Job: insulate the rear end of one stator tooth, guide its winding, and hold the motor's connecting wires.

Datum: the iron's end face and the motor axis; x runs out along the tooth.

- Tooth: 15 mm wide, x = 60 to 74. The yoke behind it has a 2.6 mm hole at x = 77.5.
- Coil: 1.65 mm wire, five layers, 8.3 mm thick, pulled tight over the part. Slot liners stand 2.5 mm past the iron on both flanks.
- The coil's first tail rises at x = 75, y = −8.6.
- Four connecting wires, 2.2 mm thick, circle at radius 78.5 mm, at heights 5.6, 8.6, 11.6 and 14.6 mm. They are pushed in from outside.
- Room: radius 58 to 82 mm; outside radius 78.5 mm, only 17 mm high.

It is dipped in varnish and baked, then sees about 133 °C. Make 60,000 a year.

PPS with 40% glass stands the baking and the heat, and 60,000 a year pays for a mould.

The wire bends over a half-round saddle, 15 mm wide like the tooth. Its straight sides rise 2.75 mm, enough to back the liners. The saddle is hollow with 1.6 mm walls, so it cools evenly. Its top is at 10.25 mm; with 8.3 mm of coil that makes 18.6 mm, so the two flanges are 19 mm high.

A notch 2 mm wide in the outer flange takes the first tail. Behind it stands a comb, 1.8 mm thick, with four grooves open outward for the connecting wires. It ends at 16.5 mm height and 80 mm radius, inside the room given. The grooves lie across the mould's opening direction, so a slide forms them.

A 2.4 mm peg in the yoke's hole keeps the part in place until the winding holds it.

CAD program (CadQuery, mm):

```python
"""Terminal insulator. The rear end cap: it also holds the coil's first tail in a notch, and the links in a comb."""

import math
import cadquery as cq

TOOTH_W = 15
TOOTH_FROM = 60
TOOTH_TO = 74
PEG_AT_R = 77.5
PEG_D = 2.4
PEG_L = 2.5
PAPER_T = 0.25
BOBBIN_FOOT, BOBBIN_WALL, BOBBIN_H, BOBBIN_DRAFT, BOBBIN_R = 1.2, 1.6, 19, 0.5, 0.4
BOBBIN_TIP_W, BOBBIN_BACK_W, BOBBIN_FOOT_TO, BOBBIN_NOTCH_W = 28, 32, 80, 2
LAYER_FIRST = 8.6
COIL_OVER = 2.5
LINK_D, LINK_R, LINK_FIRST, LINK_PITCH, LINK_ROWS = 2.2, 78.5, 5.6, 3, 4  # ETFE wire, 2 mm2 and 600 V, round the stack's rear end
COMB_T, COMB_H = 1.8, 16.5  # holds the links
LINK_LEVELS = [LINK_FIRST + row * LINK_PITCH for row in range(LINK_ROWS)]


def lean(height, degrees):
    return height * math.tan(math.radians(degrees))


def arch(r, x0, x1):
    """A round-topped block along x, standing on z = 0."""
    spring = COIL_OVER + PAPER_T
    return (
        cq.Workplane("YZ", origin=(x0, 0, 0))
        .moveTo(-r, 0)
        .lineTo(-r, spring)
        .threePointArc((0, spring + r), (r, spring))
        .lineTo(r, 0)
        .close()
        .extrude(x1 - x0)
    )


def make_tooth_insulator():
    """End cap of the tooth on +x; the stack's end face is z = 0."""
    inner, outer, saddle = TOOTH_FROM, TOOTH_TO, TOOTH_W / 2

    # the hollow saddle that the wire bends over
    cap = arch(saddle, inner - 0.5, outer + 0.5)
    for x0, width, round_by in ((inner - BOBBIN_WALL, BOBBIN_TIP_W, 9), (outer, BOBBIN_BACK_W, 2)):
        flange = (  # the flanges that hold the coil
            cq.Workplane("XY", origin=(x0 + BOBBIN_WALL / 2, 0, 0))
            .rect(BOBBIN_WALL, width)
            .extrude(BOBBIN_H, taper=BOBBIN_DRAFT)
            .edges("|X and >Z")
            .fillet(round_by)
        )
        cap = cap.union(flange)
    saddle_ends = cq.selectors.BoxSelector(
        (inner - 0.2, -saddle - 0.1, 0.1), (outer + 0.2, saddle + 0.1, COIL_OVER + saddle + 0.5)
    )
    cap = cap.edges("not |X").edges(saddle_ends).fillet(BOBBIN_R)
    hollow = (
        arch(saddle - BOBBIN_WALL, inner + 0.1, outer - 0.1)
        .faces("<X or >X")
        .edges("not <Z")
        .fillet(BOBBIN_R)
    )
    cap = cap.cut(hollow)

    foot = (
        cq.Workplane("XY")
        .polyline([
            (outer + 1, -BOBBIN_BACK_W / 2 + 1),
            (BOBBIN_FOOT_TO, -BOBBIN_BACK_W / 3),
            (BOBBIN_FOOT_TO, BOBBIN_BACK_W / 3),
            (outer + 1, BOBBIN_BACK_W / 2 - 1),
        ])
        .close()
        .extrude(BOBBIN_FOOT)
        .edges("|Z and >X")
        .fillet(2)
    )
    cap = (
        cap.union(foot)
        .edges(cq.selectors.NearestToPointSelector((outer + BOBBIN_WALL, 0, BOBBIN_FOOT)))
        .fillet(BOBBIN_R)
    )

    peg = (
        cq.Workplane("XY", origin=(PEG_AT_R, 0, 0))
        .circle(PEG_D / 2)
        .extrude(-PEG_L)
        .edges("<Z")
        .chamfer(0.3)
    )
    return cap.union(peg)


def comb_gaps():
    """The links' grooves, open toward +x."""
    return (
        cq.Workplane("XZ")
        .pushPoints([(LINK_R + LINK_D, z) for z in LINK_LEVELS])
        .slot2D(3 * LINK_D, LINK_D)
        .extrude(2 * COMB_T, both=True)
    )


y, half, thin = -LAYER_FIRST, BOBBIN_NOTCH_W / 2, lean(BOBBIN_H, BOBBIN_DRAFT)
notch = (
    cq.Workplane("YZ", origin=(TOOTH_TO - 1, 0, 0))
    .polyline([
        (y - half, COIL_OVER),
        (y + half, COIL_OVER),
        (y + half + thin, BOBBIN_H),
        (y - half - thin, BOBBIN_H),
    ])
    .close()
    .extrude(BOBBIN_WALL + 2)
    .edges("|X and <Z")
    .fillet(BOBBIN_R)
)

half, root = COMB_T / 2, TOOTH_TO + BOBBIN_WALL / 2
comb = (
    cq.Workplane("YZ", origin=(root, 0, 0))
    .polyline([(-half, 0), (half, 0), (half - thin, COMB_H), (thin - half, COMB_H)])
    .close()
    .extrude(BOBBIN_FOOT_TO - root)
)


def at_comb_root(edge):
    p = edge.Center()
    return (
        half / 2 < abs(p.y) < half
        and root < p.x < BOBBIN_FOOT_TO - 0.1
        and BOBBIN_FOOT / 2 < p.z < COMB_H - 0.1
    )


cap = make_tooth_insulator().cut(notch).union(comb)
cap = cap.edges().filter(at_comb_root).fillet(BOBBIN_R)  # the comb's root
result = cap.cut(comb_gaps())
```
